Design the carrying handle for a 6.5 kg pool robot. It bridges the bow, and a wet hand lifts the whole robot by it.

Datum: x forward and y to port from the robot's middle, z up from its soles, in mm. The feet stand on two seats in the deck at z 150. Each seat starts at x 145, and its inner edge runs from y ±132 there to ±117 at x 170. The deck ends at x 170 and y ±171, and its corners are rounded over 60 mm along x and 34 along y. Between the seats its rim rises to z 158. Screws of 2.9 mm come up through the deck at (163.5, ±130) and (163, ±141.5).

A separate liner closes the handle from below. Its 2.2 mm screws enter from the front at (201, ±56, 185.3) and (196.2, ±103, 177.6).

Load: 130 N upward or forward at mid-span, x 186. Stay below z 215 and behind x 225, and cast little shade on the solar panel aft of x 150. Full sun. 50,000 a year.

Solid plastic of this size would sink and cool slowly, so I mould a hollow ASA arch that is open below, and the liner closes it.

The arch tops out at z 193 and is 10 mm deep at the grip, so its underside lies at 183. That is 25 mm above the deck's rim: room for fingers about 20 mm thick, but not for the palm, which stays in front. The front wall is 3.6 mm, because the liner's screw heads bear in it; the top is 2.2. The face toward the panel slopes away from it to keep the shade short.

Between the feet the span is 234 mm. For 130 N the open channel sees about 28 MPa with its ends held and 56 with them free. ASA yields near 45 at room temperature, but near 30 at the 60 °C that full sun can bring, so even held ends leave little in hand. The feet therefore have full walls and screw bosses that stand on the deck, and the liner must share the load. A proof pull at 60 °C has to confirm it.

The opening widens toward the panel, and the handle's upper edges are rounded by 1.5 to 2 mm. Left square, the grip's lower outer edges would press the robot's 64 N into wet fingers along two lines, so they have a radius of 1.5 mm: the front one from foot to foot, the rear one over the middle 110 mm, which is more than a hand's width. Nearer the feet the rear wall slopes, and at 2.2 mm it is too thin for the round. Two slides form the liner's screw holes.

CAD program (CadQuery, mm):

```python
"""Handle."""

import math
import cadquery as cq

DRAFT = 1
LEAST_DRAFT = 0.6
PILOT = {2.2: 1.75, 2.9: 2.3, 3.5: 2.8}
CLEAR = {2.2: 2.6, 2.9: 3.4, 3.5: 4.2}
FULLNESS = 0.78
NECK = (146, -212, 170, 171.5, (86, 38), (60, 34))
PANEL_Z = 150
RECESS = (-174, 150, 164, (40, 22), (28, 16))
HANDLE_HALF = [(204, 62, 400), (196, 126, 80), (169, 162, 50), (145, 169)]
ARCH_HALF = [(42, 193, 500), (100, 185.5, 140), (157, 158.3, 40), (190, 158.2), (190, 120)]
HANDLE_DEPTH, HANDLE_WALL, HANDLE_FRONT_WALL = 10, 2.2, 3.6
GRIP_HALF_W, GRIP_INNER_X, GRIP_FLARE = 117, 170, 12  # the opening widens toward the panel
GRIP_ROUND, PROUD = 1.5, 0.02  # radius of the grip's lower edges; how far the bars that shape them stand out from the handle
HANDLE_SCREWS = [(163.5, 130), (163, 141.5)]
LINER_SCREWS = [(201, 56, 185.3), (196.2, 103, 177.6)]  # seats of the heads


def rise(length, degrees=DRAFT):
    return abs(length) * math.tan(math.radians(degrees))


def point(axis, level, u, v):
    """A point of the plane square to that axis; u and v run along the other two axes, in the order x, y, z."""
    return cq.Vector({"x": (level, u, v), "y": (u, level, v), "z": (u, v, level)}[axis])


def outline(corners, axis="z", level=0):
    """A closed wire through the corners, rounded where they have a radius."""
    at = [point(axis, level, *c[:2]) for c in corners]
    turns = []
    for k, here in enumerate(at):
        radius = corners[k][2] if len(corners[k]) > 2 else 0
        back, on = (at[k - 1] - here).normalized(), (at[(k + 1) % len(at)] - here).normalized()
        half = math.acos(back.dot(on)) / 2
        leg = radius / math.tan(half)
        middle = here + (back + on).normalized() * (radius / math.sin(half) - radius) if radius else None
        turns.append((here + back * leg, middle, here + on * leg))
    edges = []
    for (start, middle, end), following in zip(turns, turns[1:] + turns[:1]):
        if middle is not None:
            edges.append(cq.Edge.makeThreePointArc(start, middle, end))
        if (following[0] - end).Length > 1e-6:
            edges.append(cq.Edge.makeLine(end, following[0]))
    return cq.Wire.assembleEdges(edges)


def inset(corners, by):
    """The same outline, moved inward."""
    at = [cq.Vector(*c[:2]) for c in corners]
    way = math.copysign(1, sum(a.cross(b).z for a, b in zip(at, at[1:] + at[:1])))
    moved = []
    for k, here in enumerate(at):
        before, after = (here - at[k - 1]).normalized(), (at[(k + 1) % len(at)] - here).normalized()
        new = here + cq.Vector(-before.y - after.y, before.x + after.x) * (way * by / (1 + before.dot(after)))
        radius = max(corners[k][2] - by * math.copysign(1, before.cross(after).z * way), 0.4) if len(corners[k]) > 2 else 0
        moved.append((new.x, new.y, radius) if radius else (new.x, new.y))
    return moved


def whole(half, across=1):
    """A port half and its mirror image; across says which of the two coordinates is y."""
    return half + [tuple(-v if k == across else v for k, v in enumerate(c)) for c in reversed(half)]


def ruled(wires):
    return cq.Workplane(obj=cq.Solid.makeLoft(list(wires), True))


def drafted(corners, axis, start, end, draft=DRAFT):
    """The outline at start, carried to end; it narrows by the draft on its way."""
    if not draft:
        face = cq.Face.makeFromWires(outline(corners, axis, start))
        return cq.Workplane(obj=cq.Solid.extrudeLinear(face, point(axis, end - start, 0, 0)))
    return ruled([outline(corners, axis, start), outline(inset(corners, rise(end - start, draft)), axis, end)])


def post(u, v, d, axis, start, end, draft=DRAFT):
    """A round boss or hole, d across at start."""
    base, way, length = point(axis, start, u, v), point(axis, end - start, 0, 0), abs(end - start)
    if not draft:
        return cq.Workplane(obj=cq.Solid.makeCylinder(d / 2, length, base, way))
    return cq.Workplane(obj=cq.Solid.makeCone(d / 2, d / 2 - rise(length, draft), length, base, way))


def pin(u, v, d, axis, start, end):
    return post(u, v, d, axis, start, end, 0)


def pilot(u, v, size, axis, mouth, end):
    """The cored hole for a tapping screw."""
    return post(u, v, PILOT[size], axis, mouth, end, LEAST_DRAFT)


def pair(*shapes):
    """Port features, and the same to starboard."""
    port = [shape.val() for shape in shapes]
    return cq.Workplane(obj=cq.Compound.makeCompound(port + [s.mirror("XZ") for s in port]))


def creases(body, above):
    """The edges above that height at which two faces meet at 25 degrees or more."""
    faces = [(face, face.Edges()) for face in body.faces().vals()]

    def sharp(edge):
        middle = edge.positionAt(0.5)
        a, b = (face.normalAt(middle) for face, edges in faces if any(edge.isSame(other) for other in edges))
        return math.degrees(a.getAngle(b)) > 25

    return body.edges().filter(lambda edge: min(v.Z for v in edge.Vertices()) > above and sharp(edge))


def plan(z, stern, bow, half, stern_corner, bow_corner, wall=0):
    """An outline of the upper body seen from above: straight sides and full, flowing corners."""
    edges, ends = [], []
    for x, side, way, (along, across) in ((bow - wall, 1, -1, bow_corner), (stern + wall, 1, 1, stern_corner),
                                          (stern + wall, -1, 1, stern_corner), (bow - wall, -1, -1, bow_corner)):
        corner = cq.Vector(x, side * (half - wall), z)
        a, b = (corner - cq.Vector(0, side * (across - 0.8 * wall), 0),
                corner + cq.Vector(way * (along - 0.8 * wall), 0, 0))[::-side * way]
        ends.append((a, b))
        edges.append(cq.Edge.makeBezier([a, a + (corner - a) * FULLNESS, b + (corner - b) * FULLNESS, b]))
    return cq.Wire.assembleEdges(
        [e for k, curve in enumerate(edges) for e in (curve, cq.Edge.makeLine(ends[k][1], ends[(k + 1) % 4][0]))])


def flowing(rows, wall=0):
    return ruled(plan(*row, wall) for row in rows)


def foot_outline(aft):
    """The room of the handle's port foot in plan, from x = aft forward."""
    flare = GRIP_FLARE * (GRIP_INNER_X - aft) / (GRIP_INNER_X - RECESS[1])
    return [(aft, GRIP_HALF_W + flare), (GRIP_INNER_X, GRIP_HALF_W), (200, GRIP_HALF_W), (200, 200), (aft, 200)]


def below_arch(depth):
    return drafted(inset(whole(ARCH_HALF, 0), depth), "x", 130, 220, 0)


def handle_plan(wall=0):
    corners = inset(whole(HANDLE_HALF), wall)
    return drafted([(min(c[0], HANDLE_HALF[-1][0] + HANDLE_WALL), *c[1:]) if len(c) == 2 else c for c in corners], "z", PANEL_Z - 1, 195, LEAST_DRAFT)


def handle_hollow(wall=0):
    """The sloping face toward the panel: the recess, flared."""
    stern, bow, half, stern_corner, bow_corner = RECESS
    rows = [(PANEL_Z - 2, bow + 0.2, half + 0.6, bow_corner), (178 - wall / 3, GRIP_INNER_X - 1, half + 2.6, (40, 28)),
            (196, GRIP_INNER_X + 0.5, half + 3, (40, 28))]
    return ruled(plan(z, stern, x, y, stern_corner, corner, -wall) for z, x, y, corner in rows)


def handle_feet(wall=0):
    """The two feet in plan; they stand inside the deck's neck."""
    if wall:
        neck = ruled([plan(PANEL_Z - 2, *NECK[1:], 0.7 + wall), plan(196, *NECK[1:], 1.3 + wall)])
    else:
        neck = flowing([(PANEL_Z - 2, *NECK[1:]), (196, NECK[1], NECK[2] + 0.6, NECK[3] + 0.6, *NECK[4:])], 0.7)
    foot = drafted(inset(foot_outline(135), wall), "z", PANEL_Z - 2, 196, LEAST_DRAFT if wall > 0 else -LEAST_DRAFT)
    return pair(neck.intersect(foot))


def grip_opening():
    corners = inset(whole(ARCH_HALF, 0), HANDLE_DEPTH)[:2]
    fall = (ARCH_HALF[1][1] - ARCH_HALF[2][1]) / (ARCH_HALF[2][0] - ARCH_HALF[1][0])
    sections = []
    for x, half in [*foot_outline(135)[:2], (GRIP_INNER_X + 6, GRIP_HALF_W)]:
        shoulder = corners[1][1] - fall * (half - corners[1][0])
        sections.append(outline(whole([corners[0], (*corners[1][:2], 60), (half, shoulder, 9), (half + 1, 135)], 0), "x", x))
    return ruled(sections)


def handle_room():
    return handle_plan(HANDLE_FRONT_WALL).intersect(below_arch(HANDLE_WALL)).cut(handle_hollow(HANDLE_WALL + 0.2))


def handle_clear():
    """All that lies under the handle and outside its feet."""
    return below_arch(HANDLE_DEPTH).cut(handle_feet()).cut(handle_hollow(HANDLE_WALL + 0.2).cut(grip_opening()))


def rounded_off(room, bar, aft, fore):
    """The room outside a bar whose lower edges between x = aft and x = fore are rounded."""
    rounded = bar.cut(below_arch(HANDLE_DEPTH + PROUD))
    rounded = (
        creases(rounded, PANEL_Z - 5)
        .filter(lambda e: aft <= e.positionAt(0.5).x <= fore and PANEL_Z - 5 <= e.positionAt(0.5).z <= 185)
        .fillet(GRIP_ROUND)
    )
    return room.cut(rounded)


def grip_rounds():
    """What the rounds of the grip's lower edges take off; both bars stand proud of the handle, so that only their rounds cut it."""
    drop, x = 5, GRIP_INNER_X - 1.5 - PROUD
    front = handle_plan(-PROUD - rise(drop, LEAST_DRAFT)).translate((0, 0, -drop))
    rear = drafted(whole([(190, 90), (x - 4, 90), (x, 62, 100)]), "z", 172, 196, 4.76)  # its round runs out before the thin wall slopes
    return [rounded_off(below_arch(HANDLE_DEPTH - 3).cut(handle_plan(3)), front, HANDLE_HALF[-1][0] + 2, 220),
            rounded_off(drafted(whole([(173, 82), (160, 82)]), "z", 176, 188, 0), rear, 160, 172)]


def liner_screw_holes():
    return [pin(y, z, 4.6, "x", x, 240).union(pin(y, z, CLEAR[2.2], "x", x - 2.9, x)) for x, y, z in LINER_SCREWS]


tip = HANDLE_HALF[-1][0]
handle = handle_plan().intersect(below_arch(0))
handle = creases(handle, PANEL_Z + 5).filter(lambda e: tip + 2 <= e.positionAt(0.5).x <= 220).fillet(2)
handle = handle.cut(handle_hollow())
handle = (
    creases(handle, PANEL_Z + 5)
    .filter(lambda e: tip + 0.5 <= e.positionAt(0.5).x <= GRIP_INNER_X + 2)
    .filter(lambda e: abs(e.positionAt(0.5).y) <= RECESS[2] - 1)
    .fillet(1.5)
)
handle = handle.cut(cq.Workplane("XY").box(500, 500, PANEL_Z, centered=(True, True, False)))

# hollow from below, but for the walls and bosses of the feet
room = handle_room()
walls = handle_feet().cut(handle_feet(HANDLE_WALL))
bosses = [drafted([(x - 3, y - 3, 2.9), (x + 4.9, y - 3), (x + 4.9, y + 3), (x - 3, y + 3, 2.9)], "z", PANEL_Z - 1, 185, -LEAST_DRAFT)
          for x, y in HANDLE_SCREWS]
handle = handle.cut(room.cut(walls).cut(pair(*bosses)))
handle = handle.cut(handle_clear())
for rounds in grip_rounds():
    handle = handle.cut(rounds)
handle = handle.cut(pair(*[pilot(x, y, 2.9, "z", PANEL_Z, 175).intersect(room) for x, y in HANDLE_SCREWS]))
handle = handle.cut(pair(*liner_screw_holes()))

result = handle
```
